- Link between elbow and wrist of a subsea arm.
- Datum: elbow axis, x toward the wrist, z up, y across.
- Elbow pin: 30 mm. Wrist pin: 25 mm, at (400, 68). Both turn with this link.
- Outside: elbow cheeks at y = ±53; wrist yoke walls at y = ±55, joined by a web 50 mm ahead of the wrist axis.
- Inside: a cylinder 48 mm wide and 54 mm high, on a 20 mm pin at (57, 41), pushing 19 kN toward the yoke.
- Two 15 mm crank plates lie inside the walls at the elbow, and bring in the lifting moment of 860 N m. Their cylinder pulls 27.4 kN on an arm of up to 80 mm: 2,200 N m if the arm stalls in mid-range.
- Nine 7.5 mm hoses and three 6 mm cables come over the elbow from above; most leave over or under the wrist pin.
- Screwed on: each crank plate by two M6 flush screws, at (-26, -10) and (-5, 28); a hose clamp under the top wall by two M5 flush screws, at x = 140, y = ±35.5; a zinc anode by one M6 screw, at (230, 41) on the far wall, which is the one at negative y.
- Sea water; 10 a year.

A cylinder, two cranks and a bundle of hoses have to lie inside, so the link is a tube: aluminium box section, 100 wide, 180 deep, 10 mm walls. Width leaves 3 mm to each cheek and 5 mm to each yoke wall.

Strength is no problem. Near the elbow, where top and bottom are open, two bare side walls carry 860 N m at 860,000 x 90 / 9.7 million = 8 MPa. A stalled arm's 2,200 N m makes that 20 MPa, where 6061-T6 yields at about 240.

That allows large openings. The top wall remains only from x = 120 to 296: hoses drop in behind it and leave in front. The bottom wall starts at x = 70.

The sides end in a 49 mm radius at the elbow and a 38 mm nose at the wrist, which clears the yoke's web by 12 mm. Once the tube is bolted down, the sides are shaped and the pin holes reamed in line through both walls. Cross screws of 5 mm in the far wall key both main pins.

The model, in CadQuery:

```python
"""Forearm."""

import math
import cadquery as cq

WRIST = (400, 68)  # in the forearm
WALL, WIDTH, DEPTH, CORNER = 10, 100, 180, 8  # of the links
HALF, INNER = WIDTH / 2, WIDTH / 2 - WALL
LEAD_IN = 0.5
MAIN_PIN, PIN_D, SMALL_PIN = 30, 25, 20
HUB_R, CROSS_SEAT, SLIM_CROSS = 38, 36, 5  # the hub round a pin, the seat of its cross screw, and that screw's size in a single wall
FORE_ANODE = (230, 41)
FORE_MID = 41
HEEL_R = 49
PITCH_BASE = (57, FORE_MID)
CRANK_SCREWS = [(-26, -10), (-5, 28)]
FORE_TOP_X, FORE_BOTTOM_X = (120, 296), 70  # where the top wall lies, and where the bottom wall starts
CROSS_ANGLE, HEEL_SEAT = -42, 44  # the angle of the nose's cross screw, and the seat of the elbow's, which stands upright in the far wall, near the pin's end where it bends least
FORE_CLAMP_X, FORE_CLAMP_SCREW = 140, 35.5
CLEARANCE = {5: 5.5, 6: 6.6}

FORE_TOP, FORE_BOTTOM, FORE_X = FORE_MID + DEPTH / 2, FORE_MID - DEPTH / 2, (-HEEL_R, WRIST[0] + HUB_R)
NOSE_Y = WALL / 2 - HALF


def polar(r, angle, about=(0, 0)):
    return about[0] + r * math.cos(math.radians(angle)), about[1] + r * math.sin(math.radians(angle))


def touch(point, centre, r, side):
    """Where a line from a point touches a circle, on the side 1 or -1."""
    dx, dy = point[0] - centre[0], point[1] - centre[1]
    angle = math.atan2(dy, dx) + side * math.acos(r / math.hypot(dx, dy))
    return polar(r, math.degrees(angle), centre)


def sink(screw):
    return round(2.24 * screw + 0.1, 1)


def forearm_side():
    chin, brow, nape = (328, FORE_BOTTOM), (372, FORE_TOP), (24, FORE_TOP)
    side = (
        cq.Workplane("XZ", origin=(0, WIDTH, 0))
        .moveTo(0, -HEEL_R)
        .lineTo(*chin)
        .lineTo(*touch(chin, WRIST, HUB_R, 1))
        .threePointArc((WRIST[0] + HUB_R, WRIST[1]), touch(brow, WRIST, HUB_R, -1))
        .lineTo(*brow)
        .lineTo(*nape)
        .lineTo(*touch(nape, (0, 0), HEEL_R, 1))
        .threePointArc((-HEEL_R, 0), (0, -HEEL_R))
        .close()
        .extrude(2 * WIDTH)
    )
    for (x, z), r in ((chin, 24), (brow, 20), (nape, 50)):
        side = side.edges(cq.selectors.NearestToPointSelector((x, 0, z))).fillet(r)
    return side


def opening(edge, far, r, bottom, top):
    """A cut between the side walls of a box section, from edge out to its end."""
    return (
        cq.Workplane("XY", origin=((edge + far) / 2, 0, bottom))
        .rect(abs(far - edge), 2 * INNER)
        .extrude(top - bottom)
        .edges("|Z")
        .edges(">X" if edge > far else "<X")
        .fillet(r)
    )


section = cq.Workplane("YZ", origin=(FORE_X[0], 0, FORE_MID))
length = FORE_X[1] - FORE_X[0]
part = (
    section.rect(WIDTH, DEPTH)
    .extrude(length)
    .edges("|X")
    .fillet(CORNER)
    .cut(cq.Workplane(section.plane).rect(2 * INNER, DEPTH - 2 * WALL).extrude(length))
    .intersect(forearm_side())
    .cut(opening(FORE_TOP_X[0], FORE_X[0], INNER - 2, FORE_MID, FORE_TOP))
    .cut(opening(FORE_TOP_X[1], FORE_X[1], 10, FORE_MID, FORE_TOP))
    .cut(opening(FORE_BOTTOM_X, FORE_X[0], 10, FORE_BOTTOM, FORE_MID))
)

# the side walls: "ZX" takes its points as (z, x)
left = cq.Workplane("ZX", origin=(0, HALF, 0))
right = cq.Workplane("XZ", origin=(0, -HALF, 0))
for (x, z), d in (((0, 0), MAIN_PIN), (WRIST, PIN_D), (PITCH_BASE, SMALL_PIN)):
    part = part.copyWorkplane(left).pushPoints([(z, x)]).cskHole(d, d + 2 * LEAD_IN, 90, WIDTH)
part = (
    part.copyWorkplane(left)
    .pushPoints([(z, x) for x, z in CRANK_SCREWS])
    .cskHole(CLEARANCE[6], sink(6), 90, WALL)
    .copyWorkplane(right)
    .pushPoints(CRANK_SCREWS)
    .cskHole(CLEARANCE[6], sink(6), 90, WALL)
    .copyWorkplane(right)
    .pushPoints([FORE_ANODE])
    .hole(6, WALL)
)

# the cross screws of the nose and the elbow
for centre, angle, r, seat, pin in ((WRIST, CROSS_ANGLE, HUB_R, CROSS_SEAT, PIN_D), ((0, 0), -90, HEEL_R, HEEL_SEAT, MAIN_PIN)):
    x, z = polar(r, angle, centre)
    out = polar(1, angle)
    plane = cq.Plane(origin=(x, NOSE_Y, z), xDir=(0, 1, 0), normal=(out[0], 0, out[1]))
    part = (
        part.copyWorkplane(cq.Workplane(plane))
        .pushPoints([(0, 0)])
        .cboreHole(CLEARANCE[SLIM_CROSS], 12, r - seat, r - pin / 2 + 2)
    )

# the clamp's screws in the top wall
part = (
    part.copyWorkplane(cq.Workplane("XY", origin=(0, 0, FORE_TOP)))
    .pushPoints([(FORE_CLAMP_X, side * FORE_CLAMP_SCREW) for side in (1, -1)])
    .cskHole(CLEARANCE[5], sink(5), 90, WALL)
)

result = part
```
